- The crew takes the lamp off a sewer crawler by hand. This part joins the lamp to the carrier's lid and guides the electrical plug.
- Datum: the lid's flat top, at the front edge of the block below; x across, y up, z ahead.
- Lid: 50 mm wide at the front and 40 mm wide behind z = -56, ending at z = -88. M5 thread at z = -81 for a thumb screw with a 10 mm shoulder.
- Contact socket on the lid: 15.9 mm across, 5 mm high, at z = -42, with an O-ring round its side.
- Lamp housing: flat underside at y = 7.5, from z = -9 to -56. M3 threads at x = ±14.5, z = -33 and -51. Its 15.9 mm contact block reaches down to y = 5.5 at z = -42.
- Toe screw: M3 x 5 with a button head, in the middle of this part's front edge.
- Load: 130 N down on the lamp.
- Joints must stay dry at 5 m of water.
- 150 a year.

The plug sets the shape: a 16 mm bore at z = -42 takes the lid's socket from below and the lamp's contact block from above. The socket's O-ring seals against the wall of this bore, so tightness doesn't depend on how hard the crew turns the thumb screw. A 0.6 mm lead-in at the bottom spares the ring.

At the top, the bore opens into a seat 20 mm across and 1.15 mm deep. An O-ring there seals the lamp housing.

I mill the foot from 7.5 mm aluminium. Four countersunk M3 screws come from below, so the underside stays flat on the lid and spreads the 130 N.

The plate is 38 mm wide under the lamp and tapers to 16 mm at the back, where a 5.5 mm hole passes the thumb screw. The front edge has a tapped M3 hole.

The part in build123d (millimetres):

```python
"""Lamp foot."""

from build123d import *

SEAT_W = 2
SEAT_DEPTH = 1.15
BLOCK_L = 88
CONTACT_D = 16
FOOT_T = 7.5
FOOT_HALF = 19
FOOT_FRONT = -8
LAMP_PLUG_Z = -42
THUMB_Z = -81
LAMP_Z = -9
FOOT_SCREWS = [(x, z) for x in (14.5, -14.5) for z in (-24, -42)]
CLEARANCE = {1.6: 1.8, 2: 2.4, 2.5: 2.9, 3: 3.4, 4: 4.5, 5: 5.5, 6: 6.6, 8: 9}  # ISO 273, medium
BELOW = (Align.CENTER, Align.CENTER, Align.MAX)


def both_sides(half):
    """A symmetric outline from its right half."""
    return [*half, *[(-p[0], *p[1:]) for p in reversed(half)]]


def outline(plane, corners):
    """A polygon; a third number rounds that corner."""
    turn = sum(p[0] * q[1] - q[0] * p[1] for p, q in zip(corners, [*corners[1:], corners[0]]))
    with BuildSketch(plane) as sketch:
        Polygon(*[p[:2] for p in corners[::1 if turn > 0 else -1]], align=None)
        for p in corners:
            if len(p) > 2:
                fillet(sketch.vertices().sort_by_distance((p[0], p[1], 0))[0], p[2])
    return sketch.sketch


def level(y):
    """The plane at height y of a piece whose z runs ahead; its sketches are in (x, z), and its normal points down."""
    return Plane.XZ.offset(-y)


def spots(plane, points, flip=False):
    """Places on a plane, looking along its normal or against it."""
    return [plane.location * Pos(*p) * Rot(180 * flip, 0, 0) for p in points]


def holes(places, diameter, depth, lead_in=0):
    with Locations(*places):
        Cylinder(diameter / 2, depth, align=BELOW, mode=Mode.SUBTRACT)
        if lead_in:
            Cone(diameter / 2, diameter / 2 + lead_in, lead_in, align=BELOW, mode=Mode.SUBTRACT)


def countersunk(places, thread, depth, sunk=0):
    """Clearance holes for ISO 10642 heads."""
    holes(places, CLEARANCE[thread], depth, (2.24 * thread - CLEARANCE[thread]) / 2 + sunk)


with BuildPart() as foot:
    extrude(outline(level(FOOT_T), both_sides([(FOOT_HALF, FOOT_FRONT, 3), (FOOT_HALF, -62, 6), (8, -BLOCK_L, 4)])), FOOT_T)
    holes(spots(level(0), [(0, LAMP_PLUG_Z)]), CONTACT_D, FOOT_T, 0.6)  # the socket's O-ring seals in this bore
    holes(spots(level(FOOT_T), [(0, LAMP_PLUG_Z)], True), CONTACT_D + 2 * SEAT_W, SEAT_DEPTH)
    holes(spots(level(0), [(0, THUMB_Z)]), CLEARANCE[5], FOOT_T)
    countersunk(spots(level(0), [(x, z + LAMP_Z) for x, z in FOOT_SCREWS]), 3, FOOT_T)
    holes([Pos(0, FOOT_T / 2, FOOT_FRONT)], 3, 8)

result = foot.part
```
